Four round sockets bring power and signals into the drum of a servo turntable, and this part holds them at the back. Dimensions are from its centre.
- Drum: a flat 107 wide and 97 high, with an opening of 88 × 82 and six M3 threads at ±48.5 by −42, 0 and 42.
- Sockets: M23 × 1, body Ø23 with a flat 10.8 from its centre. A Ø27 flange bears on the inside, and a nut 27 across flats goes on outside.
- The mating plugs have coupling nuts of Ø26, tightened by hand.
- Cable screens end on the socket shells, and an M4 earth point is needed, all connected to this part.
- Workshop use. 40 a year.

The opening sets the layout. Sockets at ±26 both ways put the flanges out to 39.5, inside the opening's 41 and 44. The 52 mm pitch leaves 26 mm between coupling nuts, enough for fingers.

Each hole is Ø23.2 with a flat 10.9 from the centre, so the shell can't turn while its plug is tightened. That shape costs nothing extra with a laser, which is why the panel is a plain blank of 2 mm 5052, 106 × 96 with 3 mm corners.

Six 3.4 mm holes lie along the two upright sides, clear of the opening. A 4.5 mm hole in the middle, between the four sockets, takes the M4 earth screw. The outside is anodised black. The inside is masked and stays bare, because anodising insulates, and the flanges and earth terminals must touch metal.

The part in build123d (millimetres):

```python
"""Connector panel."""

from functools import cache
from typing import NamedTuple
from build123d import *

BREAK = 0.3  # broken edge
THREAD_PITCH = {2.5: 0.45, 3: 0.5, 4: 0.7, 5: 0.8, 6: 1}  # ISO 261 coarse
CLEARANCE = {2.5: 2.9, 3: 3.4, 4: 4.5, 5: 5.5, 6: 6.6}  # ISO 273 medium
COUNTERBORE = {3: 6, 4: 8, 5: 9.5, 6: 11}
COUNTERSINK = 2.24  # head of ISO 10642, in diameters
SOCKET_D = 23
SOCKET_FLAT = 10.8
PANEL_W = 106
PANEL_H = 96
PANEL_T = 2
PANEL_R = 3
PANEL_SCREWS = [(x, y) for x in (-48.5, 48.5) for y in (-42, 0, 42)]
SOCKET_PITCH, SOCKET_PLAY = 52, 0.1  # 26 for fingers between the coupling nuts
SOCKET_SPOTS = [(i * SOCKET_PITCH / 2, j * SOCKET_PITCH / 2) for j in (-1, 1) for i in (-1, 1)]  # two rows of two
DOWN = (Align.CENTER, Align.CENTER, Align.MAX)


class Holes(NamedTuple):
    """Like holes. Each place lies on a hole's mouth, with z pointing out of it."""
    kind: str
    size: float
    places: list
    depth: float
    sink: float = 0


def on_top(z, points):
    return [Pos(x, y, z) for x, y in points]


def core_depth(holes):
    """The tapping drill goes three pitches past a blind thread."""
    return holes.depth + 3 * THREAD_PITCH[holes.size]


def drill(*patterns):
    """Cuts the holes into the part that is being built."""
    for h in patterns:
        with Locations(*h.places):
            d = CLEARANCE[h.size] if h.kind in ("clearance", "counterbored", "countersunk") else h.size
            Cylinder(d / 2, h.depth, align=DOWN, mode=Mode.SUBTRACT)
            if h.kind == "tapped":
                Cylinder((d - THREAD_PITCH[d]) / 2, core_depth(h), align=DOWN, mode=Mode.SUBTRACT)
            if h.kind == "counterbored":
                Cylinder(COUNTERBORE[h.size] / 2, h.sink, align=DOWN, mode=Mode.SUBTRACT)
            if h.kind == "countersunk":
                Cone(d / 2, COUNTERSINK * h.size / 2, (COUNTERSINK * h.size - d) / 2, align=DOWN, mode=Mode.SUBTRACT)
            if h.kind in ("reamed", "reamed through"):
                Cone(d / 2, d / 2 + BREAK, BREAK, align=DOWN, mode=Mode.SUBTRACT)


PANEL_HOLES = Holes("clearance", 3, on_top(PANEL_T, PANEL_SCREWS), PANEL_T)
PANEL_EARTH_HOLE = Holes("clearance", 4, on_top(PANEL_T, [(0, 0)]), PANEL_T)


@cache
def make_connector_panel():  # bare on the inside, where the sockets' flanges and the earth terminals lie
    with BuildPart() as panel:
        with BuildSketch():
            RectangleRounded(PANEL_W, PANEL_H, PANEL_R)
            with Locations(*SOCKET_SPOTS):
                Circle(SOCKET_D / 2 + SOCKET_PLAY, mode=Mode.SUBTRACT)
            with Locations(*[(x + SOCKET_FLAT + SOCKET_PLAY, y) for x, y in SOCKET_SPOTS]):  # the flats that keep the shells from turning
                Rectangle(2, SOCKET_D, align=(Align.MIN, Align.CENTER))
        extrude(amount=PANEL_T)
        drill(PANEL_HOLES, PANEL_EARTH_HOLE)
    return panel.part


result = make_connector_panel()
```
